- Top plate of a roller's steering console; it carries the steering unit and everything under the dashboard.
- Datum: steering axis; u forward, v left.
- Steering unit: 90 mm body hanging through, 114 mm square flange 10 mm thick, four M8 × 20 screws at u, v ±46.
- Dashboard: hollow cover 282 × 390 mm with 12 mm corners, standing on the plate; M6 screws at u ±115, v ±180.
- Relay board: M3 standoffs at u 22 ± 50, v −125 ± 27.
- Leads go down at both ends of the board, under the display at (92, 0), and at the switch loom (−62, 124).
- Console box below, of sheet steel: u −92 to 125, v ±170.
- The driver may pull himself up by the wheel: 750 N, 147 mm above the plate.
- 50 yearly, outdoors.

A pull of 750 N at the wheel puts 110 N m into four screws. They need real thread, so the plate is 8 mm S235, one full diameter for M8. Thin sheet would need loose or welded nuts inside a box that is hard to reach.

It is a flat laser-cut plate of 282 × 390 mm with 12 mm corners, the dashboard's own outline, so the cover's wall stands on it all round. A 94 mm hole lets the 90 mm steering body through with 2 mm to spare.

The M8, M6 and M3 threads all go straight through and are tapped after the plate is welded to the box, when heat can no longer move them. Four 36 mm holes take rubber grommets for the leads: one at each end of the relay board, one under the display and one at the switch loom. No lead has to cross the steering unit.

CAD program (CadQuery, mm):

```python
"""Console panel. Origin on the steering axis, level with the dashboard's top, 44 above the plate's upper face; z up."""

import cadquery as cq

PANEL_HOLE = 36
CONSOLE_PATH = [(-92, -52), (-80, -220), (90, -220), (125, -52)]  # forward along the dashboard, and up from it
PANEL_T = 8
DASH = (282, 390, 44)
BOARD = (110, 64)
BOARD_AT = (22, -125)


def grid(a, b, u=0, v=0):
    return [(u + i * a, v + j * b) for i in (-1, 1) for j in (-1, 1)]


STEERING_UNIT_BOLTS, DASH_SCREWS = grid(46, 46), grid(115, 180)
BOARD_HOLES = grid(BOARD[0] / 2 - 5, BOARD[1] / 2 - 5, *BOARD_AT)

PANEL_TOP = CONSOLE_PATH[0][1] + PANEL_T
PANEL_CABLES = [(-62, -124), (98, -134), (92, 0), (-62, 124)]

result = (
    cq.Workplane("XY", origin=(0, 0, PANEL_TOP))
    .rect(DASH[0], DASH[1])
    .extrude(-PANEL_T)
    .edges("|Z")
    .fillet(12)
    .faces(">Z")
    .workplane(origin=(0, 0, PANEL_TOP))
    .hole(94)
    .pushPoints(STEERING_UNIT_BOLTS)
    .hole(8)
    .pushPoints(DASH_SCREWS)
    .hole(6)
    .pushPoints(BOARD_HOLES)
    .hole(3)
    .pushPoints(PANEL_CABLES)
    .hole(PANEL_HOLE)
)
```
